- Two moving links of a robot each carry one of these. It holds a polyurethane buffer on either side, and the buffers meet fixed lugs at the ends of travel.
- Datum: the middle of a flat pad on the link; y is the direction of motion.
- Pad: two 16 mm dowels, m6, at y = ±20 mm, standing 23 mm proud, and two M12 threads at x = ±17 mm. The dowel holes in link and block have a position tolerance of 0.02 mm, so each lies within 0.01 mm of its true place.
- Buffers: 60 mm diameter, M10 studs 15 mm long. Their seats are at y = ±35 mm, centred 36 mm above the pad.
- A fixed wall passes 71 mm above the pad.
- Worst load: the drive's 12,250 N·m at a radius of 205 mm, so 60 kN along y, either way.
- Blocks must interchange between links.
- Needed: 200 a year.

Sixty kilonewtons of side load should not rest on screw friction, so the two dowels take it. Each sees 60,000 / 2 / 201 = 149 MPa in shear, and presses its hole in the block at about 80 MPa. C45 bears that easily.

The force acts 36 mm up and tilts the block about its edge, 35 mm from the middle. The two M12 screws share about 62 kN, which high-strength screws hold. Their heads are sunk 13 mm, clear of the passing wall.

The shape is a sawn length of flat bar, 64 × 70 × 65 mm: 70 mm between the buffer seats, and wide and high enough to back the 60 mm buffers, all but 1 mm at the top. The rest is drilling and tapping.

The dowel holes are reamed to 16.06 mm through the jig plate that also places the links' holes. Holes of 16.02 mm would be too tight for every block to slide onto either link: an m6 dowel measures up to 16.018 mm, which would leave 0.002 mm, while the holes' pitch may be 0.02 mm out in the block and as much in the link, 0.04 mm together. At 16.06 mm the largest dowel has 0.042 mm. One dowel may then meet the load first, and gives by a few hundredths until the other takes its share.

CAD program (OpenSCAD, mm):

```openscad
// Stop block.

$fn = 96;
eps = 0.01;

DOWEL_PLAY = 0.06;  // over 16: the largest m6 dowel takes 0.018, and the pitch errors of block and link 0.04
PITCH = 1.5;        // M10
CLEAR = 13.5;       // M12
BUMP_W = 70;
BUMP_H = 65;

BUMP_SCREWS = [17, 2, 0];  // radius, count, first angle
BUMP_DOWELS = [20, 2, 90];
STOP_BLOCK = [[-32, -BUMP_W / 2, 0], [32, BUMP_W / 2, BUMP_H]];
BUFFER_Z = 36;

// Places its children on a bolt circle.
module ring(pattern) {
    for (k = [0 : pattern[1] - 1])
        rotate([0, 0, pattern[2] + 360 * k / pattern[1]])
            translate([pattern[0], 0, 0])
                children();
}

// A hole down from z = 0, with a drill point below its full depth.
module drilled(d, depth) {
    r = d / 2;
    rotate_extrude()
        polygon([[0, eps], [r, eps], [r, -depth], [0, -depth - 0.6 * r]]);
}

module counterbored(d, depth, head_d, head_depth) {
    drilled(d, depth);
    translate([0, 0, -head_depth])
        cylinder(d = head_d, h = head_depth + eps);
}

// thread is the depth of full thread
module tapped(size, thread, pitch) {
    drilled(size - pitch, thread + 2 * pitch);
    translate([0, 0, -thread])
        cylinder(d = size, h = thread + eps);
}

difference() {
    translate(STOP_BLOCK[0])
        cube(STOP_BLOCK[1] - STOP_BLOCK[0]);

    // M12 clearance and counterbore
    translate([0, 0, BUMP_H])
        ring(BUMP_SCREWS)
            counterbored(CLEAR, BUMP_H + 1, 20, 13);

    // dowel hole
    ring(BUMP_DOWELS)
        mirror([0, 0, 1])
            drilled(16 + DOWEL_PLAY, 24);

    // buffer stud
    for (side = [-1, 1])
        translate([0, side * BUMP_W / 2, BUFFER_Z])
            rotate([-90 * side, 0, 0])
                tapped(10, 18, PITCH);
}
```
